- Closes the gap between a reception robot's base and the floor, and hides the wheels. It comes off to change one.
- Datum: floor and base centre, +y rearward, angles from +x.
- Chassis plate: underside 32.7 high, radius 215, M4 threads at radius 205: −76°, −8°, 30°, 66°, 114°, 150°, 188°, 256°.
- Base shell: lower edge 51 high, radius 240, plus a tail of 40 at the rear, full to 6° and faded out at 40° from the rear line.
- Omni wheels: 125 diameter, 38 wide, edges rounded to a radius of 9 by their rollers, axles radial and 62.5 high, centred at radius 236 (90°) and 204 (215°, 325°).
- Two hatches drop out with the skirt in place: 194 x 98 about (0, −130); 126 (radial) x 166, corners rounded to a radius of 8, centred at radius 118 on the 30° line, then 11 sideways toward larger angles.
- Ramps of 1:12: stay 25 above the floor.
- Quantity: 60 a year.

Sixty a year and a wide, shallow shape suit vacuum-formed ABS, here with a 2.8 mm wall. The side opens upward, from radius 222 mm at the floor of the skirt to about 240 mm at its rim, so it leaves the mould freely. The rim ends 50 mm up, 1 mm below the shell, and follows the tail.

The skirt's floor lies against the chassis plate, which puts its underside 29.9 mm above the ground. Its middle is routed out to radius 172 mm; what remains of it takes eight 4.5 mm screw holes.

At this height a wheel is 110 mm long, so each well is 116 mm wide and leaves 3 mm at either end. Past the wheel's outer face it leaves 2 mm. The hatch openings are 200 x 104 mm and 130 x 170 mm, which gives 3 and 2 mm all round, and both hatches drop out without touching the skirt.

CAD program (build123d, mm):

```python
"""Skirt."""

from functools import cache
from math import cos, hypot, radians, sin
from build123d import *

WHEEL_D, WHEEL_SPLAY = 125, 35
WHEEL_ANGLES = (90, 180 + WHEEL_SPLAY, 360 - WHEEL_SPLAY)
WHEEL_Z = WHEEL_D / 2
THICK = 4.76
CLEAR = {2.5: 2.9, 3: 3.4, 4: 4.5, 5: 5.5, 6: 6.6}
TAIL_ANGLES = (6, 40)  # full and faded, from the rear
BASE_FOOT_Z = 51
SKIRT_WALL, SKIRT_MOUTH_R, SKIRT_SCREW_R = 2.8, 172, 205
BLOCK_X = (162, 130, 130)
BLOCK_H = 50
LOWER_TOP = WHEEL_Z - BLOCK_H / 2
LOWER_Z = LOWER_TOP - THICK
SKIRT_Z = LOWER_Z - SKIRT_WALL
SKIRT_ROWS = [(SKIRT_Z, 222, 40), (31.5, 229, 40), (35, 235, 40), (42, 239, 40), (50, 240.5, 40), (60, 241.5, 40)]
SKIRT_ANGLES = [90 + side * a for a in (24, 60, 98, 166) for side in (-1, 1)]
WHEEL_WELL = (-12, 95, 116, 14)
BATTERY = (150, 90, 135)
BATTERY_Y = -130
STRAP_FOOT = 97
PC_ANGLE = 30
PC_R = 118
PC_TRAY = (126, 166)
PC_TRAY_Y = 11
TOP = (Align.CENTER, Align.CENTER, Align.MAX)


def even(rows, count):
    """Rows at even steps, on curves that pass through the given ones and never overshoot them."""
    steps = [hypot(b[0] - a[0], max(abs(v - u) for u, v in zip(a[1:4], b[1:4]))) for a, b in zip(rows, rows[1:])]
    rates = [[(v - u) / h for u, v in zip(a, b)] for a, b, h in zip(rows, rows[1:], steps)]
    slopes = [rates[0], *([2 * p * q / (p + q) if p * q > 0 else 0 for p, q in zip(a, b)] for a, b in zip(rates, rates[1:])), rates[-1]]
    out = []
    for i in range(count):
        s, k = i * sum(steps) / (count - 1), 0
        while k < len(steps) - 1 and s > steps[k]:
            s, k = s - steps[k], k + 1
        t, h = s / steps[k], steps[k]
        out.append([(1 + 2 * t) * (1 - t) ** 2 * a + t * (1 - t) ** 2 * h * p + t * t * (3 - 2 * t) * b + t * t * (t - 1) * h * q for a, b, p, q in zip(rows[k], rows[k + 1], slopes[k], slopes[k + 1])])
    return out


def tail_share(angle):
    """How much of the tail the base has at that angle: 1 at the rear, 0 on its round part."""
    t = min(max((TAIL_ANGLES[1] - abs(angle - 90)) / (TAIL_ANGLES[1] - TAIL_ANGLES[0]), 0), 1)
    return t * t * (3 - 2 * t)


def drum(z, radius, tail):
    """Points round a level section of the base."""
    return [Vector(radius + tail * tail_share(a % 360), 0, z).rotate(Axis.Z, a) for a in range(12, 372, 6)]


def rings(section, rows, wall, count):
    """The sections of a skin, each point moved inward by wall along the skin's normal."""
    grid, out = [section(*row) for row in even(rows, count)], []
    for i, ring in enumerate(grid):
        below, above = grid[max(i - 1, 0)], grid[min(i + 1, count - 1)]
        points = [p - (ring[(k + 1) % len(ring)] - ring[k - 1]).cross(above[k] - below[k]).normalized() * wall for k, p in enumerate(ring)]
        level = sum(p.Z for p in points) / len(points)
        out.append([Vector(p.X, p.Y, level) for p in points] if i in (0, count - 1) else points)
    return out


def skin(section, rows, wall=0.0, count=24):
    return Solid.make_loft([Wire([Edge.make_spline(ring, periodic=True, parameters=list(range(len(ring) + 1)))]) for ring in rings(section, rows, wall, count)])


@cache
def skirt_skin(wall=0.0):
    return skin(drum, SKIRT_ROWS, wall, 10)


def polar(radius, angles):
    return [(radius * cos(radians(a)), radius * sin(radians(a))) for a in angles]


def on(place, points):
    return [place * Pos(*point) for point in points]


def bore(places, diameter, depth):
    """Flat-bottomed holes, down from each place."""
    with Locations(*places):
        Cylinder(diameter / 2, depth, align=TOP, mode=Mode.SUBTRACT)


def slab(x, y, z, mode=Mode.ADD):
    """A box between three pairs of coordinates."""
    with Locations((min(x), min(y), min(z))):
        Box(abs(x[1] - x[0]), abs(y[1] - y[0]), abs(z[1] - z[0]), align=Align.MIN, mode=mode)


WHEEL_UNITS = [Rot(0, 0, angle) * Pos(x, 0) for angle, x in zip(WHEEL_ANGLES, BLOCK_X)]  # 74 inward of each wheel's middle; x points outward
PC_AT = Rot(0, 0, PC_ANGLE) * Pos(PC_R, 0)


def skirt_mouth():
    with BuildSketch() as mouth:
        Circle(SKIRT_MOUTH_R)
        start, end, width, corner = WHEEL_WELL
        with Locations(*[at * Pos((start + end) / 2, 0) for at in WHEEL_UNITS]):
            RectangleRounded(end - start, width, corner)
        with Locations((0, BATTERY_Y)):
            RectangleRounded(2 * STRAP_FOOT + 6, BATTERY[1] + 14, 8)
        with Locations(PC_AT * Pos(0, PC_TRAY_Y)):
            RectangleRounded(PC_TRAY[0] + 4, PC_TRAY[1] + 4, 10)
    return mouth.sketch


with BuildPart() as skirt:
    add(skirt_skin())
    add(skirt_skin(SKIRT_WALL), mode=Mode.SUBTRACT)
    slab((-300, 300), (-300, 300), (BASE_FOOT_Z - 1, 100), Mode.SUBTRACT)
    extrude(skirt_mouth(), 60, mode=Mode.SUBTRACT)
    bore(on(Pos(0, 0, LOWER_TOP), polar(SKIRT_SCREW_R, SKIRT_ANGLES)), CLEAR[4], 10)

result = skirt.part
```
